Design the rod-end head of a hydraulic ram, four a year. It joins the barrel for good and takes a removable gland.

Datum is the barrel's end face. The barrel is 120 mm outside and 100 mm in the bore, and the rod is 70 mm. The gland enters from the far end and seats its shoulder 85 mm out, on an M110 × 2 thread just under it. Its O-ring lies 42 to 47 mm from the datum and needs a smooth 100 mm bore. Up to 35 mm from the datum the gland is only 88 mm in diameter, leaving room for oil.

The hose port is G 1/2 with a face seal, 20 mm from the datum. Pressure can reach 12 MPa. Piston seal and O-ring both go in past the thread, the piston seal past the port too, and neither may be cut. Free, they measure 102 and 101 mm across.

Seals are ruined by edges, so the bore is shaped around their way in. Behind the thread a cone leads from 103 down to a smooth 100 mm land, 37.5 to 50 mm from the barrel, where the O-ring seals. Below the land a 5 mm cone opens the bore to 103 mm, and it stays so from 32.5 mm down to the barrel, so a seal passes the port's hole without touching its rim. The piston seal also crosses the joint with the barrel, where the socket's 0.2 mm play lets the two bores stand 0.1 mm out of line. In a 100 mm bore that step would be a sharp edge against the seal; at 103 mm the seal, 102 mm across, clears it by 0.5 − 0.1 = 0.4 mm. The barrel must then lead the seal in, so its designer is asked for a cone in its end, from 103 to 100 mm over 5 mm. With the ram fully out the piston seal stops 19 mm short of the joint, clear of that cone.

The outside is 130 mm. Under the port's 3 mm spot face 10.5 mm of wall remains: 12 × 51.5 / 10.5 = 59 MPa hoop stress. The port's hole can treble that at its rim, to 177 MPa, about half of S355's yield. Oil pushes the gland with 12 × 4,006 = 48 kN around the 70 mm rod, and the 9.5 mm wall at the thread relief carries that at 13 MPa.

A socket 15 mm deep centres the head on the barrel for welding. S355 welds well, and everything but the port is turned.

The model, in CadQuery:

```python
"""Ram head."""

import cadquery as cq

PORT, SPOT_FACE = 20.96, (34, 3)  # oil ports, G 1/2 to ISO 228, spot-faced to DIN 3852-2
WELD_GAP = 0.2
BORE, TUBE = 100, 120
HEAD_WALL = 5
HEAD_SOCKET = 15
HEAD_L = 85
HEAD_PORT = 20
SEAL_LEAD, PORT_RELIEF = (3, 5), 25  # a seal is led over each edge by a cone (on the diameter, long), and past the port and the barrel's joint by a relief

thread, wide, lead = BORE + 10, BORE + SEAL_LEAD[0], SEAL_LEAD[1]  # the thread is M110 x 2
relief = HEAD_PORT + PORT_RELIEF / 2  # it starts at the joint, where the barrel's own cone takes over
shoulder = HEAD_L - 30
outside = TUBE / 2 + HEAD_WALL
socket = (TUBE + WELD_GAP) / 2

head = (
    cq.Workplane("XZ")
    .polyline([
        (socket + 1, -HEAD_SOCKET),
        (socket, 1 - HEAD_SOCKET),
        (socket, 0),
        (wide / 2, 0),
        (wide / 2, relief),
        (BORE / 2, relief + lead),
        (BORE / 2, shoulder - lead),
        (wide / 2, shoulder),
        ((thread + 1) / 2, shoulder),
        ((thread + 1) / 2, shoulder + 6),
        (thread / 2, shoulder + 6),
        (thread / 2, HEAD_L - 1),
        (thread / 2 + 1, HEAD_L),
        (outside - 1, HEAD_L),
        (outside, HEAD_L - 1),
        (outside, 1 - HEAD_SOCKET),
        (outside - 1, -HEAD_SOCKET),
    ])
    .close()
    .revolve(360, (0, 0, 0), (0, 1, 0))
)

port = cq.Workplane("YZ", origin=(0, 0, HEAD_PORT)).circle(PORT / 2).extrude(TUBE)
spot_face = (
    cq.Workplane("YZ", origin=(outside - SPOT_FACE[1], 0, HEAD_PORT))
    .circle(SPOT_FACE[0] / 2)
    .extrude(2 * SPOT_FACE[1])
)

result = head.cut(port).cut(spot_face)
```
